The conductor bars of an induction motor's rotor must be joined at each end of its core. The datum is the core's end face, in mm outwards.
- Bars: 14 of copper, 3 diameter, brazed to this part. They end flat at 3, centred on a 33.2 circle, and come no nearer the axis than 15.0.
- Current: this part carries 2.25 times the current of one bar, and should run no hotter than the bars.
- Shaft: up to 24 diameter, passing through.
- The finished rotor slides out through a 38 bore. Outwards from the datum, 18 is free.
- Speed 12,000 rpm. Metal must be there to be cut away, at as large a radius as possible, to balance the rotor.
- Two a motor, 3,000 a year.

Copper ETP matches the bars and brazes to them. The ring is round throughout, so it is turned and needs no mould.

Behind the bars lies a plate 3.5 thick, from 25 to 37 diameter. Its section is 6 × 3.5 = 21 mm². Equal current density would need 2.25 × 7.07 = 15.9 mm², so the ring runs cooler than the bars.

A pilot of 29.9, 3 long, reaches in to the core's face. It sets the ring's distance, so the bars' flat ends meet the plate, and it passes just inside the bars.

On the outer side stands a rim, 31 inside, 37 outside and 3 long. Balancing cuts only into this rim, at the largest radius there is, and leaves the conducting plate whole. The 37 outside passes the 38 bore, and the 25 bore clears the shaft by 0.5.

The part in OpenSCAD (millimetres):

```openscad
// End ring.

$fn = 96;

BAR_OUT = 3;
RING_ID = 25;
RING_PILOT = 29.9;
RING_OD = 37;
RING_L = 3.5;
RIM_ID = 31;  // the rotor is balanced by milling these rims
RIM_L = 3;

back = BAR_OUT + RING_L;

rotate_extrude()
    polygon([
        [RING_ID / 2, 0],
        [RING_PILOT / 2, 0],
        [RING_PILOT / 2, BAR_OUT],
        [RING_OD / 2, BAR_OUT],
        [RING_OD / 2, back + RIM_L],
        [RIM_ID / 2, back + RIM_L],
        [RIM_ID / 2, back],
        [RING_ID / 2, back]
    ]);
```
